At the back of a mobile robot's chassis, this part closes a box beam and stiffens the 4 mm base plate above two casters, each of which can push up with 363 N. Taking the middle of the base plate's top as datum, the beam's side walls have their outer faces at 80 to each side and reach 154 up, the casters swivel 145 to each side and 5 behind the part, their wheels trail the swivels by 25, and the outer covers leave 178 to each side; a battery 90 wide, 85 high with its plug, slides out rearward along the middle, behind a door with M4 screws at 59 to each side, 22 and 86 up. A snap-in cable socket of 10 × 14 sits 104 to the left, seen from the robot's front, and 36 up, the air carries disinfectant mist, and the yearly need is 600.

One flat plate can be both the beam's end and the casters' support. It is 2 mm S235, laser-cut without folds, welded in and powder-coated with the chassis.

Two outriggers run out to 174.5 from the middle, past the casters. They are 70 high at the beam and taper to 26, as the bending moment does. With its wheel turned outward, a caster pushes 145 + 25 - 80 = 90 from the beam. There it gives 363 × 90 = 32,700 N mm, and 2 × 70² / 6 = 1,630 mm³ takes it at about 20 MPa. Bending the 4 mm plate alone, over a width of 100, would give 123 MPa.

The battery's opening is 96 wide, which leaves 3 a side. It is 124 high, so about 39 remains above the pack for a hand at its plug, and a 30 mm bridge still ties the walls together above it. Four 5.4 holes take pressed-in M4 nuts for the door. The socket's hole is 10.2 × 14.2.

CAD program (CadQuery, mm):

```python
"""Rear spine end. The battery slides out through it.

x runs across as seen from the robot's front, y up from the base plate's top, and z forward from this part's rear face.
"""

import cadquery as cq

SIDES = (1, -1)
CLINCH_HOLE = {3: 4.2, 4: 5.4, 5: 6.4, 6: 8.7}
SHEET = 1.5


def four(x, y, at=(0, 0)):
    """The corners of a hole pattern."""
    return [(at[0] + i * x, at[1] + j * y) for j in SIDES for i in SIDES]


BODY_W = 360
UPPER_Z = 252
PLATE_Z = 94
PLATE_T = 4
PLATE_TOP, PLATE_W = PLATE_Z + PLATE_T, BODY_W - 2 * SHEET
PLATE_FLANGE_H = 30
SPINE_X = 80
SPINE_T = 2
SPINE_H = UPPER_Z - PLATE_TOP
OUTRIGGER_H = 70
DOCK_SOCKET_AT = (-104, 36)
DOCK_SOCKET = (10, 14, 12)
DOOR_OPENING = (96, 124)
DOOR_SCREWS = four(59, 32, (0, 54))


def spine_end():
    """It closes the spine, and its two outriggers carry the base plate."""
    reach = PLATE_W / 2 - PLATE_T
    half = [(reach - 4, 0), (reach, 4), (reach, PLATE_FLANGE_H - PLATE_T), (SPINE_X, OUTRIGGER_H), (SPINE_X, SPINE_H)]
    inner_corners = cq.selectors.BoxSelector(
        (-SPINE_X - 1, OUTRIGGER_H - 1, -1), (SPINE_X + 1, OUTRIGGER_H + 1, SPINE_T + 1)
    )
    return (
        cq.Workplane("XY")
        .polyline([*half, *[(-x, y) for x, y in half[::-1]]])
        .close()
        .extrude(SPINE_T)
        .edges("|Z")
        .edges(inner_corners)
        .fillet(8)
    )


door = cq.Sketch().rect(DOOR_OPENING[0], 2 * DOOR_OPENING[1]).vertices().fillet(8)

result = (
    spine_end()
    .cut(cq.Workplane("XY").placeSketch(door).extrude(SPINE_T))
    .faces(">Z")
    .workplane(origin=(0, 0, 0))
    .pushPoints(DOOR_SCREWS)
    .hole(CLINCH_HOLE[4])
    .faces(">Z")
    .workplane(origin=(0, 0, 0))
    .center(*DOCK_SOCKET_AT)
    .rect(DOCK_SOCKET[0] + 0.2, DOCK_SOCKET[1] + 0.2)
    .cutThruAll()
)
```
